- Holds one side of a headboard or footboard to a care bed's frame. The same part should serve all four corners.
- Datum: underside of the frame's side tube, 30 x 60 mm, whose end butts on the post. Its centre line is 22 mm in from the board's edge.
- Headboard: two M6 bolts, 116.5 and 196.5 mm above the datum.
- Footboard: two M6 bolts, 11.5 and 91.5 mm up. A 20 x 55 mm spigot on the same centre line, from 3 to 58 mm up, takes the tube's place. A 30 x 60 mm side tube of the bed slides over it and stops 3 mm from the post.
- All bolts sit 24 mm in from the board's edge and come through the board from outside. Nothing may stand out past that edge.
- Load: 500 N outwards, 392 mm above the datum, shared by two posts.
- 1,200 a year.

An angle suits a corner: one leg lies on the board and the other runs back beside the tube. I use 40 x 40 x 6 in S235, sawn to 220 mm.

That leaves only 1 mm between the second leg and the tube, which is too little in two places. Rolled angle has a root radius of about 6 mm, so the headboard's tube would stop 2.7 mm short of the post: I ask the frame's designer to have that end bevelled on its outer side before welding, from 3 mm back at the tube's outer face to nothing 5 mm further in, which clears the root all the way. At the footboard a frame that is welded more than 2 mm too wide would jam between the posts. I ask the same designer for a welding jig that holds the width over the side tubes to 1,376 mm, +0/-3, on the frame and on the bed's extension, which takes the footboard too. At the narrow limit each tube lies 1.5 mm further in, and the spigot has 3 mm of play to each side for that.

At the headboard the post must reach from the tube's underside to the upper bolt, 196.5 mm, with some metal beyond both. At the footboard the same piece stands upside down, with its bolts at the bottom.

Left and right corners swap the legs, so both legs are drilled and tapped M6, 24 mm from the corner and 15 and 95 mm from one end. Each corner uses one pair of holes. The 6 mm leg gives one diameter of thread, and the board's load pulls the upper bolt with about 1 kN. The threads are masked when the welded post is powder-coated.

The model below is the post alone, with its root drawn sharp; the tubes and the spigot are pieces of their own.

CAD program (OpenSCAD, mm):

```openscad
/*
Corner post. Both legs are tapped M6, so that one piece serves all four corners.

It lies along x, with the origin at mid-length and the bolts toward +x.
That end is up at the headboard, where the tube's underside is at x = -101.5,
and down at the footboard, where the tube's underside is at x = 106.5.
*/

$fn = 96;

BOARD_W = 1390;
BOARD_BOLT_X = 671;
BOARD_BOLT_PITCH = 80;
POST = [40, 40, 6];  // angle; its root radius of about 6 isn't drawn, and the headboard's tube has to be bevelled to clear it
POST_L = 220;
POST_END = 15;

eps = 0.01;

inset = BOARD_W / 2 - BOARD_BOLT_X;
holes = [POST_L / 2 - POST_END, POST_L / 2 - POST_END - BOARD_BOLT_PITCH];

// Angle with its corner on the x axis, and holes in the upright leg.
module angle(section, length, holes, drop, d) {
    wide = section[0];
    high = section[1];
    wall = section[2];
    difference() {
        rotate([90, 0, 90])
            linear_extrude(height = length, center = true)
                polygon([[0, 0], [wide, 0], [wide, wall], [wall, wall], [wall, high], [0, high]]);
        for (x = holes)
            translate([x, -eps, drop])
                rotate([-90, 0, 0])
                    cylinder(h = wall + 2 * eps, d = d);
    }
}

module post() {
    difference() {
        angle(POST, POST_L, holes, inset, 6);
        for (x = holes)
            translate([x, inset, -eps])
                cylinder(h = POST[2] + 2 * eps, d = 6);
    }
}

post();
```
